- Carries a screwdriver's nosepiece in line with the bit, and stops the driver's descent.
- Datum: the spindle axis, on the arm's underside; y runs back.
- Nosepiece: an 18 mm shank that enters from below.
- At bit changes the nosepiece drops, and a 9.9 mm sleeve must come out forward.
- Carriage on top: y = 60 to 72, x = -21 to 26. M4 threads at x = ±5 and 3 mm dowels at x = -17.5 and 21, all at y = 66.
- Guide rod: 8 mm, M4 in its end, which stands at z = 8, x = 17, y = 48. A spring 11.8 across surrounds it.
- Stop screw: presses down at x = 0, y = 48 with up to 140 N.
- Room: the turning chuck comes down to z = 18.
- 200 a year.

Bit changes shape this arm. A 10.5 mm slit runs from the front into the 18 mm bore, so the 9.9 sleeve comes out sideways once the shank has dropped. An M4 screw across the slit clamps the shank, and comes out first.

The stop screw's 140 N acts 24 mm ahead of the joint's rear edge. The two carriage screws take 140 x 24 / 6 = 560 N between them. Two dowel holes keep the bore in line with the spindle.

The arm is milled from 12 mm 6061 plate, which stays 6 mm below the chuck. A 13 mm pocket, 4 deep, seats spring and rod from above, and a 4.5 mm counterbore hides the rod's screw below. Between them 3.5 mm remain.

The front is 26 mm wide, which leaves 4 mm of wall beside the bore to flex as the clamp closes. The bore is reamed before the slit is cut.

CAD program (build123d, mm):

```python
"""Nose arm. Its slit passes the sleeve: with the clamp screw out and the chuck open, nosepiece and bit drop a little and come out forward."""

from build123d import *

UP = (0, 0, 1)
DOWN = (0, 0, -1)
LEFT = (-1, 0, 0)
RIGHT = (1, 0, 0)
CLEAR = {3: 3.4, 4: 4.5, 5: 5.5, 6: 6.6, 8: 9}  # ISO 273, medium
COUNTERBORE = {3: 6.5, 4: 8, 5: 10, 6: 11}
PIN_GRIP = 0.02
LEAD_IN = 0.4
SPINDLE_Y = 132
BACK_Y = 220
DOWEL_D = 3
ARM_DOWEL_XS = (-17.5, 21)
SLIDE_BLOCK_H = 16
CARRIAGE_T = 12
CARRIAGE_Z = 344
CARRIAGE_Y = BACK_Y - SLIDE_BLOCK_H - CARRIAGE_T
CARRIAGE_MID = CARRIAGE_Y + CARRIAGE_T / 2
HOLDER_T = 6
HOLDER_Z = CARRIAGE_Z - HOLDER_T
GUIDE_AT = (17, 48)
ARM_Z, ARM_T, ARM_W, ARM_SCREW_XS, CLAMP_SCREW_Y, CLAMP_SLIT = 262, 12, 26, (-5, 5), -13, 10.5
ARM_TOP = ARM_Z + ARM_T
NOSE_CARRIAGE_XS = (-21, 26)
GUIDE_Z = ARM_TOP - 4
ARM_SINK = 4.5
NOSE_SPRING = dict(wire=0.7, outer=11.8, active_coils=37, free_length=175, fitted_length=HOLDER_Z - GUIDE_Z)  # 2 to 6.5 N, 180 to 580 MPa
SHANK_D = 18
FROM_TOP = (Align.CENTER, Align.CENTER, Align.MAX)
CUT = Mode.SUBTRACT


def xy(z):
    return Plane.XY.offset(z)


def about(size, middle=0):
    return middle - size / 2, middle + size / 2


def facing(point, way, across=None):
    """The place at point whose z looks along way, and whose x along across."""
    return Plane(origin=point, x_dir=across, z_dir=way).location


def spots(way, points):
    return [facing(p, way) for p in points]


def outline(plane, corners):
    """A sketch of straight sides; a corner's third number is its radius."""
    with BuildSketch(plane) as sketch:
        with BuildLine():
            Polyline(*[c[:2] for c in corners], close=True)
        make_face()
        for u, v, r in (c for c in corners if len(c) == 3 and c[2]):
            fillet(sketch.vertices().sort_by_distance((u, v, 0))[0], r)
    return sketch.sketch


def block(xs, ys, zs, mode=Mode.ADD):
    with Locations((sum(xs) / 2, sum(ys) / 2, sum(zs) / 2)):
        Box(abs(xs[1] - xs[0]), abs(ys[1] - ys[0]), abs(zs[1] - zs[0]), mode=mode)


def drilled(d, depth, way=UP, points=((0, 0, 0),)):
    """Holes in a face that looks along way."""
    with Locations(*spots(way, points)):
        Cylinder(d / 2, depth, align=FROM_TOP, mode=CUT)


def seated(d, depth, way, points):
    """Fitted bores, each with its lead-in."""
    drilled(d, depth, way, points)
    with Locations(*spots(way, points)):
        Cone(d / 2, d / 2 + LEAD_IN, LEAD_IN, align=FROM_TOP, mode=CUT)


def counterbored(m, sink, depth, way, points):
    drilled(CLEAR[m], depth, way, points)
    drilled(COUNTERBORE[m], sink, way, points)


def on_z(z, points):
    return [(x, y, z) for x, y in points]


is_slit = True

half, (left, right), rear, front = ARM_W / 2, NOSE_CARRIAGE_XS, CARRIAGE_Y + CARRIAGE_T - SPINDLE_Y, CLAMP_SCREW_Y - 5
with BuildPart() as arm:
    extrude(outline(xy(0), [(-half, front, 2), (half, front, 2), (half, 20, 10), (right, 40, 10), (right, rear, 2), (left, rear, 2), (left, 45, 10), (-half, 30, 10)]), ARM_T, dir=UP)
    seated(SHANK_D, ARM_T, DOWN, [(0, 0, 0)])
    if is_slit:
        block(about(CLAMP_SLIT), (front, 0), (0, ARM_T), CUT)
    drilled(CLEAR[4], half, RIGHT, [(half, CLAMP_SCREW_Y, ARM_T / 2)])
    drilled(4, half, LEFT, [(-half, CLAMP_SCREW_Y, ARM_T / 2)])
    drilled(round(NOSE_SPRING["outer"]) + 1, ARM_TOP - GUIDE_Z, UP, on_z(ARM_T, [GUIDE_AT]))
    counterbored(4, ARM_SINK, ARM_T, DOWN, on_z(0, [GUIDE_AT] + [(x, CARRIAGE_MID - SPINDLE_Y) for x in ARM_SCREW_XS]))
    drilled(DOWEL_D + PIN_GRIP, ARM_T, DOWN, [(x, CARRIAGE_MID - SPINDLE_Y, 0) for x in ARM_DOWEL_XS])

result = arm.part
```
